Top and bottom of a torch lifter are closed by one block each, which hold two guide rods and a lead screw's bearing between them. Design one block for both places. The screw's axis is the datum.

- Rods: 12 mm, at ±38 mm, held against turning and sliding.
- Bearing: 608, 22 mm outside and 7 mm wide. It is pressed on the screw, so it must slide in the block. The 8 mm screw end passes through.
- Back plate: its face is 27 mm behind the axis. Two M5 screws come through it at ±22 mm, and two 6 mm dowels stand out 8 mm at ±54 mm. The dowels' distance may vary by a few tenths.
- A moving plate passes 25 mm ahead of the axis.
- Side sheets, 130 mm apart, each take an M4 screw level with the axis.
- Screw thrust: up to 270 N.
- Quantity: 120 a year.

Rods and screw must stay parallel, so what counts is that both blocks have the same hole pattern. Both rod holes and the bearing seat are therefore milled in one set-up, in a 130 x 50 x 15 mm piece of aluminium 6061 flat bar. Its front stays 2 mm clear of the moving plate.

The seat is 22.01 mm wide and 7 mm deep, which lets the bearing slide. Below it, 8 mm of metal round a 14 mm hole takes the thrust. Turned over, the same block serves the other end.

Two tight dowel holes would jam if the pins' distance varied. So each pin enters a level slot, 8 mm long and 6.03 mm wide, and the two set only height and angle.

A round hole for one of the pins would place the block sideways too. Turned over, though, the block would have that hole on the other side, so the two blocks would be placed by opposite pins. If the pins' distance were 0.3 mm out, the blocks would sit 0.3 mm out of line, and the rods would lean by 0.3 x 15 / 253 = 0.018 mm in each hole, which a close fit may not allow. An error in the round hole's own distance from the screw's axis would even count twice. With two slots, the rods bring the two blocks into line before the rear M5 screws are tightened. In the usual 5.5 mm holes, these leave each block 0.25 mm either way.

M5 threads from the front reach each rod hole, for set screws that grip the rods. The rear and side threads are tapped in a jig.

The part in CadQuery (millimetres):

```python
"""End block. Holds both rods, and a 608 bearing that slides in; the upper one is turned over. The screw stands at the origin."""

import cadquery as cq

BOTH = (1, -1)
BLOCK_TOP = 45
BEAM_FRONT = 1130
B608 = (8, 22, 7)
SEAT_608 = B608[1] + 0.01
DECK_FRONT = 1023
LIFTER_W = 130
BACK_PLATE_T, BACK_PLATE_REAR = 12, BEAM_FRONT - BLOCK_TOP
BACK_PLATE_FRONT = BACK_PLATE_REAR - BACK_PLATE_T
END_SCREW = 22
END_T, END_WAY = 15, 14
DOWEL = 6
DOWEL_DEEP = 14
END_DOWEL = 54
DOWEL_SLOT = (8, DOWEL + 0.03)  # length and width; lets the pins' distance vary
SCREW_Y, ROD_X, ROD_D = 1046, 38, 12

front, rear = DECK_FRONT - SCREW_Y, BACK_PLATE_FRONT - SCREW_Y
middle = (0, 0, END_T / 2)

block = (
    cq.Workplane("XY", origin=(0, (front + rear) / 2, 0))
    .box(LIFTER_W, rear - front, END_T, centered=(True, True, False))
    .faces(">Z").workplane(origin=(0, 0, 0))
    .cboreHole(END_WAY, SEAT_608, B608[2])
    .faces(">Z").workplane(origin=(0, 0, 0))
    .pushPoints([(side * ROD_X, 0) for side in BOTH])
    .hole(ROD_D)
    .faces(">Y").workplane(origin=middle)
    .pushPoints([(side * END_SCREW, 0) for side in BOTH])
    .hole(5, 18)
    # In a rear face. They lie level and set only height and angle; the rods bring the two blocks into line.
    .faces(">Y").workplane(origin=middle)
    .pushPoints([(side * END_DOWEL, 0) for side in BOTH])
    .slot2D(*DOWEL_SLOT)
    .cutBlind(-DOWEL_DEEP)
    .faces("<Y").workplane(origin=middle)
    .pushPoints([(side * ROD_X, 0) for side in BOTH])
    .hole(5, -front)
)
for side in (">X", "<X"):
    block = block.faces(side).workplane(origin=middle).hole(4, 12)

result = block
```
